This gear drives the rear axle of a toy car and takes up to 0.25 N m when the motor is reversed at speed. It is pressed along the axle onto a steel hexagon, 3.4 mm across flats and 6 mm long, until it meets a collar of 4.6 mm. From that collar outward, a 10-tooth acetal gear of module 0.5, 20 degrees and shift +0.3 lies at 2.35 to 6.3 mm, with 13.5 mm between centres; the ratio is 4.4. Its companion wheel, 18.7 mm across on the same centre, fills 0.25 to 2.35 mm. A thrust pad of 7.5 mm diameter faces the gear at 6.2 mm, and the case leaves a radius of 12 mm. Greased; 100,000 a year.

The ratio fixes 44 teeth, which makes the gear 22.7 mm across, inside the case's 12 mm radius. A reversal puts 0.25/0.011 = 23 N on the teeth, so they are 3.45 mm wide, nearly all that the small gear offers. Nylon is chosen to run on the acetal mate.

- **Hub:** the companion wheel leaves only 4.15 mm of radius next to the collar. A 7 mm hub passes there and carries the thrust to the collar.
- **Bore:** a hexagon 3.36 mm across flats, 0.04 mm under the shaft's, with a lead-in at the collar end. Flats carry the torque without relying on friction.
- **Web:** cored from the hub side to 1.6 mm, with a 1.4 mm rim under the teeth, so that the moulding cools evenly and stays round.
- **Gate:** in a well 0.5 mm deep at 6 mm radius, outside the thrust pad.

Teeth, recess and hub are all formed by the core.

The part in FreeCAD (millimetres):

```python
"""Axle gear. Its hub meets the collar at z = 6.3, and z falls from there outward along the axle."""

from math import acos, cos, pi, radians, sin, tan

import FreeCAD as App
import Part
from FreeCAD import Vector

DRAFT = 1
LEAD, HEX_GRIP = 0.3, 0.04  # lead-in of a bore, and press fit across the flats of a hexagon
MODULE = 0.5
PRESSURE = 20
BACKLASH = 0.05
SHIFT = 0.3
HUB_WALL = 1.8
GEAR_RIM = 1.4
AXLE_T = 44
GATE_R, GATE_WELL_D, GATE_WELL_H = 6, 2.2, 0.5  # the gate's well in the web: its place, diameter and depth
THRUST_H = 0.25  # height of the thrust pad, which keeps the web off the wall
AXLE_GEAR_STEPS = (THRUST_H, 3.7, 6.3)
AXLE_SEAT = (3.4, 4.6, 1)
SIDES = (-1, 1)


def pin(d, z0, z1, at=(0, 0), draft=DRAFT):
    """A round boss or core pin, d across at z0, that narrows toward z1; a negative draft widens it."""
    length = abs(z1 - z0)
    return Part.makeCone(d / 2, d / 2 - length * tan(radians(draft)), length, Vector(*at, z0), Vector(0, 0, z1 - z0))


def hexagon(across_flats, z):
    radius = across_flats / 2 / cos(pi / 6)
    corners = [Vector(radius * cos(k * pi / 3), radius * sin(k * pi / 3), z) for k in range(6)]
    return Part.makePolygon(corners + corners[:1])


def teeth(count, shift, module):
    """Involute teeth, the first one along x; a pinion's tips are shortened, to keep a land."""
    pitch, angle = module * count / 2, radians(PRESSURE)
    base, root = pitch * cos(angle), pitch - module * (1.25 - shift)
    tip = pitch + module * (shift + (0.9 if shift > 0 else 1))
    start = max(base, root)

    def flank(k, side, r):
        roll = acos(min(base / r, 1))
        half = (pi / 2 + 2 * shift * tan(angle)) / count - BACKLASH / (2 * pitch) + tan(angle) - angle - tan(roll) + roll
        return Vector(r * cos(2 * pi * k / count + side * half), r * sin(2 * pi * k / count + side * half), 0)

    edges = []
    for k in range(count):
        for side in SIDES:
            edges.append(Part.Arc(*(flank(k, side, r) for r in (start, (start + tip) / 2, tip))).toShape())
            if start > root:
                edges.append(Part.makeLine(flank(k, side, root), flank(k, side, start)))
        edges += [Part.makeLine(flank(k, -1, tip), flank(k, 1, tip)), Part.makeLine(flank(k, 1, root), flank(k + 1, -1, root))]
    return Part.Face(Part.Wire(Part.sortEdges(edges)[0]))


def spur(count, shift, z0, z1, module=MODULE):
    return teeth(count, shift, module).translated(Vector(0, 0, z0)).extrude(Vector(0, 0, z1 - z0))


def web_recess(count, hub_d, z0, z1, module=MODULE):
    """The ring that is cored out between a wheel's hub and its rim."""
    return pin(module * (count - 2.5 - 2 * SHIFT) - 2 * GEAR_RIM, z0, z1, draft=5).cut(pin(hub_d, z0, z1, draft=-5))


def gate_well(z, way):
    """The dimple in the face z of a web that lies above (way 1) or below it."""
    return pin(GATE_WELL_D, z, z + way * GATE_WELL_H, (0, GATE_R), 20)


def hexagon_bore(seat, end):
    """The bore of an output gear, which goes on its shaft with the end z = end first."""
    flats, depth = seat[0] - HEX_GRIP, LEAD + 0.1
    bore = Part.Face(hexagon(flats, 0)).extrude(Vector(0, 0, end))
    mouth = flats + 2 * LEAD
    lead_in = Part.makeLoft([hexagon(mouth - 2 * depth, end - depth), hexagon(mouth, end)], True, True)
    return [bore, lead_in]


(web, face, end), hub_d = AXLE_GEAR_STEPS, AXLE_SEAT[0] + 2 * HUB_WALL
gear = spur(AXLE_T, -SHIFT, web, face)
gear = gear.cut(web_recess(AXLE_T, hub_d, face, face / 2))
gear = gear.fuse(pin(hub_d, face, end)).removeSplitter()
for tool in [*hexagon_bore(AXLE_SEAT, end), gate_well(web, 1)]:
    gear = gear.cut(tool)

result = gear.removeSplitter()
Part.show(result)
```
